On the front wall of a small rover, this bracket holds the upright neck of a camera housing. With z measured from the neck's foot and x from the middle, the neck is 38 mm wide and 23 mm deep, its back 3 mm in front of the wall, and it takes two M3 screws from below at x ±13.75, 12 mm from the wall. The wall offers M3 threads at x ±11, z −19 and x ±15, z 11, and a cable port whose 20 × 12.5 mm rim stands 2 mm proud at z 10. A knock pushes the housing back toward the rover with 50 N at z 85.6; six brackets a year will do.

The knock brings 50 × 85.6 = 4,280 N mm to the foot. I carry it in two 3 mm cheeks beside the neck, joined by a 7.5 mm shelf under it. At the wall the cheeks are 41 mm tall, so the stress is 4,280 / (2 × 3 × 41² / 6) = 2.5 MPa.

That is low enough to let the layers run parallel to the wall. The PETG print lies with its wall face on the bed, and shelf and cheeks rise from it without supports.

The neck's back rests against the 3 mm back plate, so the two upper screws are countersunk 0.2 mm below its surface. The lower two sit under the shelf, between the cheeks, where a key reaches them. An opening in the plate fits over the port's rim with 0.3 mm of play and locates the bracket on the wall.

CAD program (CadQuery, mm):

```python
"""Head bracket. The wall lies on y = 0, the neck stands on z = 0."""

import cadquery as cq

PLAY = 0.3  # a side, between printed pieces
M3_CLEAR = 3.4
M3_SUNK = 6.72  # head of an ISO 10642 M3
BRACKET_T, BRACKET_UP, BRACKET_DOWN, SHELF_T = 3, 18, 24.5, 7.5
CHEEK_T, CHEEK_RUN = 3, 16
BRACKET_SCREWS = (22, -19)  # apart, above the shelf
BACK_SCREWS, BACK_SUNK = (30, 11), 0.2  # likewise; sunk, behind the neck
NECK_SCREWS = (27.5, -9)  # apart, from the neck's back; they go up through the shelf
PORT, PORT_Z, PORT_RIM = (17, 9.5), 10, 1.5  # passes the 16 x 8 grip of a USB-A plug
NECK_W = 38
NECK_L = 23

width, reach = NECK_W + 2 * (PLAY + CHEEK_T), BRACKET_T + NECK_L

above = cq.Workplane("XY", origin=(0, -BRACKET_T - reach / 2, 0)).rect(width - 2 * CHEEK_T, reach).extrude(BRACKET_UP)
below = (
    cq.Workplane("XY", origin=(0, -BRACKET_T - reach / 2, -SHELF_T))
    .rect(width - 2 * CHEEK_T, reach)
    .extrude(-BRACKET_DOWN)
)
port = (
    cq.Workplane("XZ", origin=(0, 0, PORT_Z))
    .rect(PORT[0] + 2 * (PORT_RIM + PLAY), PORT[1] + 2 * (PORT_RIM + PLAY))
    .extrude(BRACKET_T)
    .edges("|Y")
    .fillet(2 + PORT_RIM)
)

bracket = (
    cq.Workplane("YZ")
    .polyline([
        (0, BRACKET_UP),
        (CHEEK_RUN - reach, BRACKET_UP),
        (-reach, 0),
        (-reach, -SHELF_T),
        (-BRACKET_T, 1.5 - BRACKET_DOWN),
        (-BRACKET_T, -BRACKET_DOWN),
        (0, -BRACKET_DOWN),
    ])
    .close()
    .extrude(width / 2, both=True)
    .cut(above)
    .cut(below)
    .cut(port)
)
bracket = (
    bracket.copyWorkplane(cq.Workplane("XZ", origin=(0, -BRACKET_T, BRACKET_SCREWS[1])))
    .rarray(BRACKET_SCREWS[0], 1, 2, 1)
    .hole(M3_CLEAR, BRACKET_T)
)
bracket = (
    bracket.copyWorkplane(cq.Workplane("XZ", origin=(0, -BRACKET_T, BACK_SCREWS[1])))
    .rarray(BACK_SCREWS[0], 1, 2, 1)
    .cskHole(M3_CLEAR, M3_SUNK + 2 * BACK_SUNK, 90, BRACKET_T)
)
bracket = (
    bracket.copyWorkplane(cq.Workplane("XY", origin=(0, NECK_SCREWS[1] - BRACKET_T, 0)))
    .rarray(NECK_SCREWS[0], 1, 2, 1)
    .hole(M3_CLEAR, SHELF_T)
)

result = bracket
```
